A small brushed motor drives a servo's gear train, and we need the gear on its shaft. Take heights from the motor's front face.

The shaft is 2 mm, knurled to 2.03 from 1.9 up to its end at 4.0. The motor's boss reaches 1.7. The mating wheel has 86 teeth, module 0.3, 20 degrees, profile shift -0.45. It stands 14.85 from the shaft and spans 2.1 to 3.5. The gear turns in a 6.47 mm hole with a roof at 4.5, open toward the wheel.

The motor stalls at 34 mN m, runs at up to 18,100 rpm on the highest supply and reverses constantly. The teeth are greased. 1,500 a year.

Centre distance and wheel settle the tooth count: 2 x 14.85 / 0.3 - 86 = 13. So few teeth would be undercut, so I shift the profile by +0.45, which also balances the wheel's -0.45. The shift lifts the root to 3.42 and leaves 0.71 of steel over the 2 mm bore; unshifted it would be 0.58.

The load is light, 34 mN m / 1.95 mm = 17 N, so tough 42CrMo4 runs unhardened. It is turned from rod, reamed and hobbed.

The bore is held to H7, and the 2.03 knurl presses into it, so there is no key or set screw to unbalance it. At 2.1 long the pinion fills the knurled length and overlaps the wheel on both sides, so small errors in height cost no tooth width. It stays 0.2 clear of the motor's boss and 0.5 below the roof.

The model, in CadQuery:

```python
"""Motor pinion; z = 0 is its end toward the motor, 1.9 above the motor's front face."""

import math
import cadquery as cq


class Teeth:
    """Involute teeth; backlash is what comes off each tooth's thickness, topped the blank's diameter where the teeth are stubbed."""

    def __init__(self, count, module, shift, backlash=0.025, angle=20, topped=0):
        self.count = count
        self.module = module
        self.shift = shift
        self.backlash = backlash
        self.angle = angle
        self.topped = topped

    @property
    def pitch_d(self):
        return self.module * self.count

    @property
    def tip_d(self):
        return self.topped or self.module * (self.count + 2 + 2 * self.shift)

    @property
    def root_d(self):
        return self.module * (self.count - 2.5 + 2 * self.shift)

    def half_angle(self, radius):
        """Half the angle that a tooth spans at this radius."""
        pressure = math.radians(self.angle)
        there = math.acos(min(1, self.pitch_d / 2 * math.cos(pressure) / radius))
        thickness = self.module * (math.pi / 2 + 2 * self.shift * math.tan(pressure)) - self.backlash
        return math.degrees(thickness / self.pitch_d + (math.tan(pressure) - pressure) - (math.tan(there) - there))


MOTOR_PINION = Teeth(13, 0.3, 0.45, 0.03)
MOTOR_PINION_L = 2.1
MOTOR_PINION_BORE = 2


def polar(radius, degrees):
    return radius * math.cos(math.radians(degrees)), radius * math.sin(math.radians(degrees))


def flank(teeth, steps=4):
    """Radius and half angle of a tooth, from the end of its root round up to its tip."""
    foot = teeth.root_d / 2 + 0.2 * teeth.module
    radii = [foot + (teeth.tip_d / 2 - foot) * k / steps for k in range(steps + 1)]
    return [(r, teeth.half_angle(r)) for r in radii]


def gear_outline(teeth):
    """All teeth, with a gap on +X."""
    pitch, side = 360 / teeth.count, flank(teeth)
    outline = cq.Workplane("XY")
    for k in range(teeth.count):
        middle = (k + 0.5) * pitch
        rise = [polar(r, middle - half) for r, half in side]
        fall = [polar(r, middle + half) for r, half in reversed(side)]
        outline = (
            outline.spline(rise)
            .threePointArc(polar(teeth.tip_d / 2, middle), fall[0])
            .spline(fall)
            .threePointArc(
                polar(teeth.root_d / 2, middle + pitch / 2),
                polar(side[0][0], middle + pitch - side[0][1]),
            )
        )
    return outline.close()


pinion = (
    gear_outline(MOTOR_PINION)
    .extrude(MOTOR_PINION_L)
    .cut(cq.Workplane("XY").circle(MOTOR_PINION_BORE / 2).extrude(MOTOR_PINION_L))
)

result = pinion
```
